The upper end of a strut's barrel needs a cap that guides the moving tube and stops the piston. Datum: the barrel's shoulder, z = 0, on the strut's axis.

The barrel is 28 outside. Its spigot, 23.94 across, rises 10.5 into the cap and has M1.6 threads at z = 3.5, at 60, 180 and 300 degrees. A piston of 20.44 comes up inside and must stop at z = 14.5. The tube through it is 12.88. Above the stop it runs in a bush, 14.77 outside and 3.1 long, and then a wiper, 14.6 outside, in a room 0.8 high. A ring 22 across closes them in with six M1.6 screws on a 17.6 circle, at 0, 45, 90, 180, 225 and 270 degrees.

A blocked drive may push the piston up with 309 N. Expect rock dust. We need 18 a year.

The stack above the stop sets the length. A lip of 0.6 keeps the bush up, the bush takes 3.1 and the wiper's room 0.8, so the cap ends at z = 19.

Outside, a 28 mm skirt matches the barrel, and a cone leads to a 22 mm neck, which suits the closing ring. The piston's room is 20.7 across. The wall round it is thinnest where the room ends under the cone, 0.88 mm measured level. There the stop load gives 309 / 60 mm² = 5 MPa.

Three radial M1.6 screws hold the cap on the spigot. Each takes 103 N in shear, about 96 MPa on its core. Their heads are sunk 1.1 mm into the skirt and stand out by 0.5.

I turn it from 7075 and paint it white. The spigot's seat, piston room and tube passage are bored from the skirt's side. The six M1.6 threads in the neck are 3.2 deep, so that their drill stops short of the piston's room.

The part in CadQuery (millimetres):

```python
"""Shoulder cap."""

import math

import cadquery as cq

PITCH = {1.6: 0.35, 2: 0.4, 2.5: 0.45, 3: 0.5, 4: 0.7, 6: 1}
CLEAR = {1.6: 1.8, 2: 2.2, 2.5: 2.7, 3: 3.4, 4: 4.5}
HEAD_ROOM = {1.6: 3.2, 2: 4, 2.5: 4.9, 3: 7}
EDGE = 0.3  # lead-in chamfers
PISTON_D = 20.5
BARREL_D = 28
BARREL_SPIGOT_D, BARREL_SPIGOT_L = 24, 10.5
SCREW_ANGLES = (60, 180, 300)
MARK_D = 1.5
MARK_DEPTH = 0.8
MARK_STEP = 3.3
CAP_SKIRT, CAP_CONE, CAP_L, CAP_NECK_D, CAP_SCREW_H, CAP_SCREW_R = 8.5, 6.5, 19, 22, 3.5, 12.9
CAP_ROOF = 14.5
CAP_LIP_T = 0.6
GUIDE_BUSH_D = 14.8
TUBE_ROOM = 13.4
RETAINER_R = 8.8
RETAINER_SCREWS = (0, 45, 90, 180, 225, 270)

RING_SCREWS = [
    (RETAINER_R * math.cos(math.radians(angle)), RETAINER_R * math.sin(math.radians(angle)))
    for angle in RETAINER_SCREWS
]


def core_depth(d, depth):
    """How deep the tap drill goes for a blind thread."""
    return depth + 2 * PITCH[d]


RING_THREAD = 3.2

lip, step, room = CAP_ROOF + CAP_LIP_T, BARREL_SPIGOT_L + 0.2, PISTON_D + 0.2

# turned profile, as (diameter, z)
corners = [
    (BARREL_SPIGOT_D, EDGE),
    (BARREL_SPIGOT_D + 2 * EDGE, 0),
    (BARREL_D - 2 * 0.2, 0),
    (BARREL_D, 0.2),
    (BARREL_D, CAP_SKIRT),
    (CAP_NECK_D, CAP_SKIRT + CAP_CONE),
    (CAP_NECK_D, CAP_L),
    (GUIDE_BUSH_D, CAP_L),
    (GUIDE_BUSH_D, lip),
    (TUBE_ROOM, lip),
    (TUBE_ROOM, CAP_ROOF),
    (room, CAP_ROOF),
    (room, step),
    (BARREL_SPIGOT_D, step),
]
cap = (
    cq.Workplane("XZ")
    .polyline([(d / 2, z) for d, z in corners])
    .close()
    .revolve(360, (0, 0, 0), (0, 1, 0))
)

# radial screw holes, with room for the heads, and a mark above each
screw = (
    cq.Workplane("YZ", origin=(CAP_SCREW_R, 0, CAP_SCREW_H))
    .circle(HEAD_ROOM[1.6] / 2)
    .extrude(3)
    .union(
        cq.Workplane("YZ", origin=(CAP_SCREW_R, 0, CAP_SCREW_H))
        .circle(CLEAR[1.6] / 2)
        .extrude(-2)
    )
)
mark = (
    cq.Workplane("YZ", origin=(BARREL_D / 2 - MARK_DEPTH, 0, CAP_SCREW_H + MARK_STEP))
    .circle(MARK_D / 2)
    .extrude(2 * MARK_DEPTH)
)
for angle in SCREW_ANGLES:
    cap = cap.cut(screw.rotate((0, 0, 0), (0, 0, 1), angle))
    cap = cap.cut(mark.rotate((0, 0, 0), (0, 0, 1), angle))

# blind threads for the retainer, with the tap drill's run-out
cap = (
    cap.copyWorkplane(cq.Workplane("XY", origin=(0, 0, CAP_L)))
    .pushPoints(RING_SCREWS)
    .cboreHole(1.6 - PITCH[1.6], 1.6, RING_THREAD, core_depth(1.6, RING_THREAD))
)

result = cap
```
